This is the floor of a spraying drone's body. It ties six arms together and carries the electronics and landing gear. 200 are needed a year.

Positions are in mm from the body's centre; arms lie every 60° from +x.
- Arm roots: four M4 screws each, at radii 138 and 180, 13.5 to either side. Each root has a 46 wide head beginning at radius 186.3; the plate stays inside it.
- Six M3 spacers at radius 156, midway between arms.
- Six upright panels, 1.5 thick, at radius 168 midway between arms, each with two 12 wide tabs centred 40 to either side.
- Leg holders: M4 at (±120.2, ±114.2).
- Boards: M3 at (±35, ±20), (±31.5, 78.5) and (±31.5, 108).
- Aerials: M6 studs at (±147, 56).
- Each arm pulls outward with up to 1,270 N.
- Rain and wash water must not stand on it.

The arms load this plate mostly in its own plane, so thin sheet is enough. I take 2 mm aluminium 6061-T6. An arm's 1,270 N over four M4 screws gives 318 / (4 × 2) = 40 MPa of bearing.

All features are flat, so a laser cuts outline, holes and slots in one pass, without tooling. The outline has twelve sides: a 46 mm edge at each root's head, 186 mm out, and a straight edge between arms, 172.6 mm out. That leaves about 3.7 mm of metal outside the panels' slots.

The slots are 1.7 mm wide for the 1.5 mm panels. Screw holes are 3.4 and 4.5 mm, the aerials' 6.3. Six 4 mm holes at radius 145, one between each pair of arms, let water out. The outline is chamfered 0.3 mm on both faces, since hands and leads meet it.

CAD program (build123d, mm):

```python
"""Lower plate."""

import math
from build123d import *

CLEAR = {2: 2.4, 3: 3.4, 4: 4.5, 5: 5.3}
ARMS = range(6)
ARM_STEP = 60
HINGE_R = 200  # the face where root and socket meet
PLATE_T = 2
PLATE_R, PLATE_SEAT = 186, 46  # to an arm's edge; its width
PLATE_BREAK, BROKEN_RIM = 0.3, 40  # chamfer on the edges that a hand or lead meets, and the shortest rim that takes it
SIDES = [ARM_STEP * k + ARM_STEP / 2 for k in ARMS]
SPACER_R = 156
PANEL_R = 168
PANEL_T = 1.5
TAB_X = 40
TAB_L = 12
TAB_PLAY = 0.2
DRAIN_R, DRAIN_D = 145, 4
AERIAL_AT = (147, 56)
AERIAL_THREAD = 6
ROOT_ROW = 13.5
ROOT_BOTTOM_X = (-62, -20)
STACK_SCREWS = [(x, y) for x in (35, -35) for y in (20, -20)]
SPRAY_BOARD_Y = 98
SPRAY_SCREWS = [(x, y) for x in (31.5, -31.5) for y in (10, -19.5)]
LEG_ALONG = 159
LEG_ASIDE = 33
HOLDER_SCREW = 14
LEG_PLACES = [(1, 1), (-1, -1), (-1, 1), (1, -1)]  # two right-handed legs, then two left-handed
SIGNS = (1, -1)


def polar(r, angle, aside=0):
    c, s = math.cos(math.radians(angle)), math.sin(math.radians(angle))
    return (r * c - aside * s, r * s + aside * c)


def outline(points, mode=Mode.ADD):
    turn = sum(a[0] * b[1] - a[1] * b[0] for a, b in zip(points, [*points[1:], points[0]]))
    return Polygon(*(points if turn > 0 else points[::-1]), align=None, mode=mode)


def root_holes(rows):
    return [polar(HINGE_R + x, ARM_STEP * k, s * ROOT_ROW) for k in ARMS for x in rows for s in SIGNS]


SPACERS = [polar(SPACER_R, a) for a in SIDES]
HOLDER_SCREWS = [(sx * x, sy * y) for sx, sy in LEG_PLACES for x, y in [polar(LEG_ALONG, ARM_STEP, -LEG_ASIDE - HOLDER_SCREW)]]
SPRAY_POSTS = [(x, y + SPRAY_BOARD_Y) for x, y in SPRAY_SCREWS]
AERIALS = [(s * AERIAL_AT[0], AERIAL_AT[1]) for s in SIGNS]
LOWER_HOLES = {CLEAR[3]: SPACERS + STACK_SCREWS + SPRAY_POSTS, CLEAR[4]: root_holes(ROOT_BOTTOM_X) + HOLDER_SCREWS,
               DRAIN_D: [polar(DRAIN_R, a) for a in SIDES], AERIAL_THREAD + 0.3: AERIALS}


def plate_sketch(holes):
    with BuildSketch() as plan:
        outline([polar(PLATE_R, ARM_STEP * k, s * PLATE_SEAT / 2) for k in ARMS for s in (-1, 1)])
        fillet(plan.vertices(), 3)
        with Locations(*[Pos(*polar(PANEL_R, a, s * TAB_X)) * Rot(0, 0, a + 90) for a in SIDES for s in SIGNS]):
            SlotCenterToCenter(TAB_L, PANEL_T + TAB_PLAY, mode=Mode.SUBTRACT)
        for d, places in holes.items():
            with Locations(*places):
                Circle(d / 2, mode=Mode.SUBTRACT)
    return plan.sketch


def plate_edges(plate):
    """The outline's edges on both faces; the rims of holes and slots are too short to count."""
    faces = plate.faces().sort_by(Axis.Z)
    return [edge for face in (faces[0], faces[-1]) for wire in face.wires() if wire.length > BROKEN_RIM for edge in wire.edges()]


with BuildPart() as plate:
    extrude(plate_sketch(LOWER_HOLES), amount=PLATE_T)
    chamfer(plate_edges(plate), PLATE_BREAK)

result = plate.part
```
